This is the outer skin over the starboard cabin of a small submersible. It smooths the flow and keeps lines from snagging. It floods, so it bears only drag at 2 knots and handling on deck, in sun and salt.

Millimetres: x aft, y to starboard, z up from the floor.
- M6 fixings, each in a flanged bush with a 9 mm shank. On the rub rail, at z 711: (-1083, 287), (-1058, 747), (-641, 916), (-351, 949), (-71, 981). One more on a post at (480, 262), z about 1,535.
- Neighbours: the port skin ends at y -1, the stern cover starts at x 545.
- Hatch: 830 mm ring centred near (0, 500), two levers on its front quarters, a hinge reaching x 518 and 209 to each side.
- Thruster tunnel: 298 mm bore at (-502, 0). Lifting eye at (0, 0), 35 by 90, on a 12 mm spine plate along y 0, which comes up through the skin from about x -80 to 90.
- Thrusters need open water behind x 110, low on the flank.
- It must come off with the hatch shut.
- Air and water must drain; the air leaves through an M20 vent fitting.
- A line must pass round the rail at x -820, under the skirt's edge.
- 2 a year.

With drag and hands as the only loads, a 6 mm skin of ASA is enough except at two narrow strips, and ASA stands sun well. At two a year I vacuum-form it over one mould instead of laying up laminate. That asks for a shape without undercuts, so the skirt leans in by 1.5° and the lobe closes smoothly toward its crown. The sheet thins as it is drawn: the form, closed beyond its seams, has roughly 2.9 times the area of its base (5.0 m² to 1.74), so a skin of 6 mm on average takes sheet of about 17 mm.

The hatch opening settles the rest. The skin is first eased 8 mm forward, 12 mm outboard and 14 mm up, then lifted straight off. So the round cut is 838 mm across and set 8 mm aft and 12 mm inboard of the ring; once eased, it passes with 4 mm to spare. The hinge's cut reaches x 528 and 223 mm to each side for the same reason. Slots clear the two levers.

These cuts leave two strips that are too weak for hands at 6 mm: 17 mm wide beside the lifting eye, and 15 mm wide behind the hinge. The second is 446 mm long; held at both ends, it sees 5.6 N m from a 100 N push in its middle, which is 62 MPa, and ASA yields at about 45. So two more 6 mm layers of ASA are bonded under each strip, 20 mm past its ends, before the openings are cut; the router then trims them flush with the skin. At 18 mm thick, the same push gives 7 MPa.

The router also trims the sweep that frees the thrusters, half the tunnel's mouth, half the eye's slot and, at x -820, a notch 36 mm high in the skirt's edge for the line round the rail. Six 9.5 mm holes take the fixings. A vent hole high on the flank and two 25 mm drains let air and water through.

CAD program (CadQuery, mm):

```python
"""Starboard fairing."""

import math
import cadquery as cq

HULL_X, HULL_Y, HULL_Z = 110, 500, 1100
HATCH_TILT = 15
RING_H = 352
RING_T = 40
CARRIER_H = RING_H + RING_T
DOG_BEARING = 45
DOG_H = CARRIER_H + 17
DOG_FACE = 280
EYE_X = 0
EYE_R = 45
EYE_T = 35
STERN_Y = 250
RAIL_Z = 665
RAIL_R = 390
RAIL_FLARE = 6.5
CLAMP_FINGER = 12
CLAMP_SCREW_H = 46
NOSE_CLAMPS, FLANK_CLAMPS = (-32, 38), (-640, -350, -70)  # degrees outboard of the nose; x along the flank
POST_D = 24
POST_X = 480
WALL, SKIRT_Z, SKIRT_DRAFT, SEAM_X, TAIL_Z = 6, 691, 0.027, 543, 1230
NOSE_X, NOSE_R = -742, RAIL_R + 11.7
TAIL_X, TAIL_LENGTH, DECK_FRONT = 880, 190, -800
FAIRING_EASE = (8, 12, 14)  # eased so far forward, outboard and up, a fairing lifts off over its shut hatch
HATCH_CUT_AT, HATCH_CUT_R, HINGE_CUT = (FAIRING_EASE[0], FAIRING_EASE[1] - HULL_Y), 419, (528, 223)
HANDLE_CUT, HANDLE_CUT_ZS = (20, 245, 80), (103, 140)  # round each dog's handle: middle, length and width, and how far out along the outboard and the inboard shaft
EYE_CUT = (-100, 105, 14)  # along the spine: from, to and half width
STRIP_WALL, STRIP_LAP = 3 * WALL, 20  # two more layers are bonded under the narrow strips, and run so far past their ends
SIDE_CUT = [(110, SKIRT_Z), (262, 1060), (SEAM_X, TAIL_Z)]
NOTCH_X, NOTCH_R = -820, 36
BUSH_SHANK = 9
BUSH_L = WALL + 0.8
VENT_AT, DRAINS_AT, DRAIN_D = (-30, 1300), [(-40, 1000), (80, 990)], 25  # x and z on the flank


def flank(x, radius=NOSE_R):
    """Half the width of a lobe where its skirt runs straight."""
    return radius / math.cos(math.radians(RAIL_FLARE)) + (x - NOSE_X) * math.tan(math.radians(RAIL_FLARE))


LOBE = [  # x, half width, height of the shoulder, height of the crown, fullness
    (-1300, NOSE_R, 780, 1100, 2.2), (-1050, NOSE_R, 820, 1165, 2.2), (-880, NOSE_R, 850, 1212, 2.2),
    (-640, flank(-640), 890, 1303, 2.2), (-360, flank(-360), 925, 1422, 2.4), (-70, flank(-70), 955, 1560, 3.35),
    (130, 503, 985, 1595, 3.4), (300, 484, 1040, 1568, 3.35), (520, 412, 1130, 1528, 3.2), (880, 244, 1230, 1480, 3.0), (1100, 170, 1250, 1450, 3.0),
]
DECK = [(-1200, 900), (-700, 1175), (-340, 1385), (0, 1480), (400, 1490), (900, 1440)]  # x, height between the lobes
TUNNEL_X = -502
TUNNEL_D = 304.8
TUNNEL_WALL = 3.2
UP, AFT, STARBOARD, PORT = map(cq.Vector, ((0, 0, 1), (1, 0, 0), (0, 1, 0), (0, -1, 0)))


def polar(radius, angle, x=0, y=0):
    return x + radius * math.cos(math.radians(angle)), y + radius * math.sin(math.radians(angle))


def aim(at, way, x=None):
    """A place at a point, with its z along a direction."""
    return cq.Location(cq.Plane(cq.Vector(at), None if x is None else cq.Vector(x), cq.Vector(way)))


def faired(rows, x):
    """The values of a table of rows at x, on a smooth curve through them."""
    k = min(max(sum(row[0] <= x for row in rows) - 1, 0), len(rows) - 2)
    a, b, c, d = rows[max(k - 1, 0)], rows[k], rows[k + 1], rows[min(k + 2, len(rows) - 1)]
    step = c[0] - b[0]
    t = min(max((x - b[0]) / step, 0), 1)
    return [(1 - t) ** 2 * ((1 + 2 * t) * q + t * step * (r - p) / (c[0] - a[0])) + t * t * ((3 - 2 * t) * r + (t - 1) * step * (s - q) / (d[0] - b[0]))
            for p, q, r, s in zip(a[1:], b[1:], c[1:], d[1:])]


def blend(a, b, width):
    """Two forms joined with a fillet."""
    return min(a, b) - (max(width - abs(a - b), 0) / width) ** 3 * width / 6


def common(a, b, width):
    """What two forms share, with the edge rounded."""
    return -blend(-a, -b, width)


def skin(x, y, z):
    """About how far a point lies outside the fairing: two lobes, blended into the deck between them and into one tail."""
    half, shoulder, crown, fullness = faired(LOBE, x)
    lean = (SKIRT_Z - z) * SKIRT_DRAFT
    end = max((NOSE_X - x) / (NOSE_R + lean), (x - TAIL_X) / (TAIL_LENGTH + lean), 0)
    across = abs(y) - HULL_Y
    if across < 0 and x > 150:
        across *= max(1 - ((x - 150) / 310) ** 2, 0) ** 2
    lobe = 400 * ((math.hypot(end, across / (half + lean)) ** fullness + (max(z - shoulder, 0) / (crown - shoulder)) ** fullness) ** (1 / fullness) - 1)
    deck = common(0.9 * (z - faired(DECK, x)[0]), DECK_FRONT + 0.05 * (z - SKIRT_Z) - x, 200)
    return blend(lobe, common(common(deck, abs(y) - HULL_Y + 150, 150), x - 380, 150), 150)


def on_skin(start, way, form=skin):
    """Where a line from inside meets a form, and the normal there."""
    start, way, near, far = cq.Vector(start), cq.Vector(way), 0, 1600
    for _ in range(24):
        middle = (near + far) / 2
        near, far = (middle, far) if form(*(start + way * middle).toTuple()) < 0 else (near, middle)
    at = start + way * near
    slope = [form(*(at + e).toTuple()) - form(*(at - e).toTuple()) for e in (AFT, STARBOARD, UP)]
    return at, cq.Vector(*slope).normalized()


def side_form(x, y, z):
    """The port half of the fairing, closed with draft beyond its seams."""
    lean = 0.03 * (z - SKIRT_Z)
    return common(common(skin(x, y, z), y - 110 + lean, 150), x - SEAM_X - 110 + lean, 150)


SIDE_BASE = (0, -HULL_Y, SKIRT_Z - 40)  # centre of the form's base
SIDE_REACH = (850, -250, 560, 900)  # reach along x and how much more aft, across, upward
SIDE_POINTS = 120


def sections(depth, count):
    """Rings of points that climb the form from its base to the opening at its top, so deep under its surface."""
    along, lopsided, across, high = SIDE_REACH
    rings = []
    for i in range(count):
        flat, rise = polar(1, 84 * i / (count - 1))
        bearings = [polar(1, 360 * j / SIDE_POINTS) for j in range(1, SIDE_POINTS)]
        found = [on_skin(SIDE_BASE, cq.Vector((along + lopsided * c) * c * flat, across * s * flat, high * rise).normalized(), side_form) for c, s in bearings]
        rings.append([at - normal * depth for at, normal in found])
    for k, level in ((0, SIDE_BASE[2]), (-1, max(p.z for p in rings[-1]))):
        rings[k] = [cq.Vector(p.x, p.y, level) for p in rings[k]]
    return rings


def lofted(depth):
    return cq.Solid.makeLoft([
        cq.Wire.assembleEdges([cq.Edge.makeSpline(ring, parameters=list(range(len(ring)))), cq.Edge.makeLine(ring[-1], ring[0])])
        for ring in sections(depth, 24)
    ])


HATCH = cq.Location((HULL_X, -HULL_Y, HULL_Z), (0, 1, 0), -HATCH_TILT)
DOG_HANDS = (1, -1)  # shut, each lever lies aft along the ring
DOGS = [  # z outward, y upward
    HATCH * aim((*polar(DOG_FACE, 180 + hand * DOG_BEARING), DOG_H), polar(1, 180 + hand * DOG_BEARING), polar(1, 270 + hand * DOG_BEARING))
    for hand in DOG_HANDS
]
RAIL_CLAMPS = [  # x outward, z upward
    aim((x, -y, RAIL_Z), UP, (-math.cos(math.radians(bearing)), -math.sin(math.radians(bearing)), 0))
    * cq.Location((0, 0, 0), (0, 1, 0), -math.degrees(SKIRT_DRAFT))
    for x, y, bearing in [(*polar(RAIL_R, 180 - b, NOSE_X, HULL_Y), b) for b in NOSE_CLAMPS] + [(x, HULL_Y + flank(x, RAIL_R), 90 - RAIL_FLARE) for x in FLANK_CLAMPS]
]
SKIRT_SCREWS = [clamp * aim((CLAMP_FINGER / 2 + BUSH_L, 0, CLAMP_SCREW_H), AFT) for clamp in RAIL_CLAMPS]
POST = aim(*on_skin((POST_X, -(STERN_Y + POST_D / 2), 1300), UP))
VENT = aim(*on_skin((VENT_AT[0], -HULL_Y, VENT_AT[1]), PORT))
DRAINS = [aim(*on_skin((x, -HULL_Y, z), PORT)) for x, z in DRAINS_AT]


def fairing_top_cuts():
    """The openings for the hatch with its hinge and handles, the tunnel and the lifting eye, in the port half."""
    cuts = (
        cq.Workplane("XY", origin=(0, 0, 1000))
        .moveTo(*HATCH_CUT_AT).circle(HATCH_CUT_R).extrude(800)
        .moveTo(HINGE_CUT[0] - 100, -HULL_Y).rect(200 - 2 * 25, 2 * HINGE_CUT[1] - 2 * 25).offset2D(25).extrude(800)
    )
    for dog, hand, z in zip(DOGS, DOG_HANDS, HANDLE_CUT_ZS):
        x, y, _ = (dog * cq.Location((hand * HANDLE_CUT[0], 0, z))).toTuple()[0]
        cuts = cuts.moveTo(x, y).slot2D(*HANDLE_CUT[1:], -hand * DOG_BEARING).extrude(800)
    return (
        cuts
        .moveTo(TUNNEL_X, 0).circle(TUNNEL_D / 2 - TUNNEL_WALL).extrude(800)
        .moveTo((EYE_CUT[0] + EYE_CUT[1]) / 2, 0).slot2D(EYE_CUT[1] - EYE_CUT[0], 2 * EYE_CUT[2]).extrude(800)
        .moveTo(EYE_X, 0).rect(EYE_T + 22 - 2 * 10, 2 * EYE_R + 14 - 2 * 10).offset2D(10).extrude(800)
    )


def fairing_side_cuts():
    """The sweep that clears the thrusters, and the notch that lets a line round the rail."""
    (x0, z0), (x1, z1), (x2, z2) = SIDE_CUT
    return (
        cq.Workplane("XZ", origin=(0, -600, 0))
        .polyline([(x0 - (x1 - x0) * 0.1, z0 - (z1 - z0) * 0.1), (x2 + 26, z0 - 40), (x2 + 26, z2 + (z2 - z1) * 26 / (x2 - x1)), (x1, z1)])
        .close()
        .extrude(500)
        .edges(cq.selectors.NearestToPointSelector((x1, -850, z1)))
        .fillet(330)
        .moveTo(NOTCH_X, SKIRT_Z)
        .circle(NOTCH_R)
        .extrude(500)
    )


def fairing_cavity():
    """The hollow under the port half's skin, less the layers under the strips behind the hinge and beside the lifting eye."""
    strips = (
        cq.Workplane("XY", origin=(0, 0, 1400))
        .moveTo(SEAM_X, -HULL_Y)
        .rect(50, 2 * (HINGE_CUT[1] + STRIP_LAP))
        .moveTo(EYE_X, -EYE_R - 15)
        .rect(EYE_T + 22 + 2 * STRIP_LAP, 40)
        .extrude(200)
        .cut(cq.Workplane(obj=lofted(STRIP_WALL)))
    )
    return cq.Workplane(obj=lofted(WALL)).cut(strips)


FAIRING_HOLES = [(place, BUSH_SHANK + 0.5) for place in SKIRT_SCREWS + [POST]] + [(VENT, 20.5)] + [(place, DRAIN_D) for place in DRAINS]


def make_port_fairing():
    bounds = cq.Workplane("XY", origin=(SEAM_X - 2000, -1 - 1200, SKIRT_Z)).box(2000, 1200, 1200, centered=False)
    part = (
        cq.Workplane(obj=lofted(0))
        .intersect(bounds)
        .cut(fairing_top_cuts())
        .cut(fairing_side_cuts())
        .cut(fairing_cavity())
    )
    for place, d in FAIRING_HOLES:
        hole = cq.Solid.makeCylinder(d / 2, 30, cq.Vector(0, 0, -15), cq.Vector(0, 0, 1)).moved(place)
        part = part.cut(cq.Workplane(obj=hole))
    return part


result = make_port_fairing().mirror("XZ")
```
